A vehicle base is a long box of steel plates, and it needs a cross wall at two places to keep it square. We build 60 vehicles a year, so 120 walls.

The wall stands between two side plates whose inner faces are 313.65 mm apart, and between a floor plate and a top plate 134.89 mm apart. All four are mild steel, 4.8 to 6.4 mm thick.

A knock on the vehicle's side racks the box: allow 1,000 N across each wall, between floor and top plate. Motor, battery and charging cables pass lengthwise through one of the two, between 65 and 105 mm above the floor plate and up to 120 mm either side of the middle. They must not chafe. The inside is dry.

A full plate would be stiffest, but the cables need a wide passage. The wall becomes a closed frame: 313.65 × 134.89 mm outside, with a window of 260 × 76 mm. It is laser cut from 6.35 mm S235, the same kind of steel as its neighbours, and welded to the side plates and the floor plate.

The window sits 8 mm above the middle, because the cables run high. It spans 37 to 113 mm above the floor plate, which leaves room for a rubber edge strip round the cables. That leaves 37 mm of plate below and 21 mm above.

The uprights beside the window are 26.8 mm wide. Under 1,000 N of racking each takes 500 N over half the window's height: 500 × 38 / 760 = 25 MPa. Corners of 15 mm radius keep the stress from peaking there and let the edge strip follow the outline.

The part in FreeCAD (millimetres):

```python
"""Bulkhead."""

import FreeCAD as App
import Part
from FreeCAD import Vector

PLATE_5 = 4.76
PLATE_6 = 6.35
BASE_Z = 168
UNDER_Z = BASE_Z - PLATE_6
FLOOR_Z = 22
FLOOR_TOP = FLOOR_Z + PLATE_5
WEB_X = 160
BULKHEAD_WINDOW = (260, 76, 15)
BULKHEAD_UP = 8


def make_bulkhead():
    width = 2 * WEB_X - PLATE_6
    height = UNDER_Z - FLOOR_TOP
    plate = Part.makeBox(width, height, PLATE_6,
                         Vector(-width / 2, -height / 2, -PLATE_6 / 2))

    # The window cutter stands proud of both faces of the plate
    w, h, r = BULKHEAD_WINDOW
    window = Part.makeBox(w, h, 2 * PLATE_6,
                          Vector(-w / 2, BULKHEAD_UP - h / 2, -PLATE_6))
    corners = [e for e in window.Edges
               if abs(e.Vertexes[0].Z - e.Vertexes[1].Z) > PLATE_6]
    window = window.makeFillet(r, corners)

    return plate.cut(window)


result = make_bulkhead()
Part.show(result)
```
